- Release lever of a drop-out fuse. A taut link cable holds it; when the link melts, it must fly round and free the holder's toggle.
- Positions are (up, out from the insulator) from its pin's axis, in mm.
- Pin: 5 mm, across a 19 mm slot whose end wall, 8.2 up, stops the lever after 70°.
- Catch on the holder: 18 wide, lower edge 7.5 up, outer face 18 out. The lever rests on that edge and keeps the catch from moving outward.
- Catch load: a slammed closing puts 267 N × 9.5 mm = 2.5 N m on the toggle, whose pin is 37.5 mm from the hold. That makes about 68 N.
- Cable: up to 5 mm, leaves the tube at (20, 38), crosses the lever and runs inward below it. Steady link pull stays under 44 N.
- Torsion spring on the pin: 12.5 mm across, 14.7 mm wide, 0.29 N m.
- Must work first time after years in rain and dirt. 20,000 a year.

A lever that must fly should be light, and one that waits outdoors for years must not rust. This one is stamped from 1.52 mm stainless 304 and bent into a channel.

The channel is 18 mm wide, which leaves 0.5 mm on each side in the slot. Between its flanges are 15 mm, just enough for the spring, whose leg pushes on the web. The flanges run on the pin in 5.3 mm holes. Their corners are rounded round the pin, so they turn clear of the slot's end wall.

Each flange has a tooth that reaches 4 mm over the catch with 0.3 mm play. The two share the 68 N of a slam. That force also tries to turn the lever and so tugs the link, which has to be tested.

The web runs on as a tongue, bent 60° upward at its end. A 5.5 mm fork there takes the cable about 36 mm from the pin, where the spring gives 0.29 N m / 0.036 m = 8 N. At the other end the web forms the heel that lands on the wall.

The model, in build123d:

```python
"""Flipper, from its pin's axis: x runs down, z out from the insulator and y along the pin."""

from math import cos, radians, sin
from build123d import *

def turned(point, angle, about=(0, 0)):
    """A point given from `about`, after turning from z toward x, the way the lever flies."""
    c, s = cos(radians(angle)), sin(radians(angle))
    return about[0] + point[0] * c + point[1] * s, about[1] - point[0] * s + point[1] * c


RUNNING_HOLE = 5.3
CATCH_Z, CATCH_T, TOOTH_H = 14, 4, 4
FLIPPER_T, FLIPPER_W, FLIPPER_R, HUB_R, WEB_X, HEEL_Z = 1.52, 18, 1.6, 7.5, 7.5, -11.5
TONGUE_W = FLIPPER_W - 2 * (FLIPPER_T + FLIPPER_R)
TIP_Z, TIP_L, TIP_ANGLE, TIP_R, FORK_W, FORK_L = 32, 13, 60, 3, 5.5, 8  # the fork takes cables to 5 mm
FLIPPER_KNEE = (WEB_X + FLIPPER_T / 2, TIP_Z)
FLIPPER_PATH = [(FLIPPER_KNEE[0], HEEL_Z), FLIPPER_KNEE, turned((0, TIP_L), -TIP_ANGLE, FLIPPER_KNEE)]
TOOTH_Z = CATCH_Z + CATCH_T + 0.3
FLANGE = [(WEB_X - FLIPPER_R, -HUB_R, 0), (-HUB_R, -HUB_R, HUB_R), (-HUB_R, TOOTH_Z, 0.3),
          (-HUB_R - TOOTH_H, TOOTH_Z, 1), (-HUB_R - TOOTH_H, 23, 2), (WEB_X - FLIPPER_R, 26, 0)]  # x, z, radius


def rounded(corners):
    """A face from (x, y, radius) corners."""
    with BuildSketch() as face:
        Polygon(*[c[:2] for c in corners], align=None)
        for x, y, radius in corners:
            if radius:
                fillet(face.vertices().sort_by_distance((x, y))[0], radius)
    return face.sketch


def strip(path, thick, radius, width, corners=(0, 0)):
    """A strip bent along a middle line, with corner radii at its two ends."""
    with BuildPart() as bent:
        with BuildSketch(Plane.XZ):
            with BuildLine():
                FilletPolyline(*path, radius=radius + thick / 2)
            trace(line_width=thick)
        extrude(amount=width / 2, both=True)
        for (x, z), corner in zip((path[0], path[-1]), corners):
            if corner:
                fillet(bent.faces().sort_by_distance((x, 0, z))[0].edges().sort_by(SortBy.LENGTH)[:2], corner)
    return bent.part


side, root = (FLIPPER_W - FLIPPER_T) / 2, FLANGE[0][0]
channel = [(root - 1, -side), (FLIPPER_KNEE[0], -side), (FLIPPER_KNEE[0], side), (root - 1, side)]
with BuildPart() as flipper:
    with Locations(Location((0, 0, (FLANGE[0][1] + FLANGE[-1][1]) / 2), (90, 0, 0))):
        add(strip(channel, FLIPPER_T, FLIPPER_R, FLANGE[-1][1] - FLANGE[0][1]))
    split(bisect_by=Plane.YZ.offset(root))
    with BuildSketch(Plane.XZ.offset(side), Plane.XZ.offset(-side)):  # flanges with the latch teeth
        add(rounded(FLANGE))
        Circle(RUNNING_HOLE / 2, mode=Mode.SUBTRACT)
    extrude(amount=FLIPPER_T / 2, both=True)
    add(strip(FLIPPER_PATH, FLIPPER_T, TIP_R, TONGUE_W))
    with BuildSketch(Location((FLIPPER_PATH[-1][0], 0, FLIPPER_PATH[-1][1]), (0, 90 - TIP_ANGLE, 0))):
        SlotOverall(2 * FORK_L, FORK_W)  # fork for the link's cable
    extrude(amount=FLIPPER_T, both=True, mode=Mode.SUBTRACT)

result = flipper.part
```
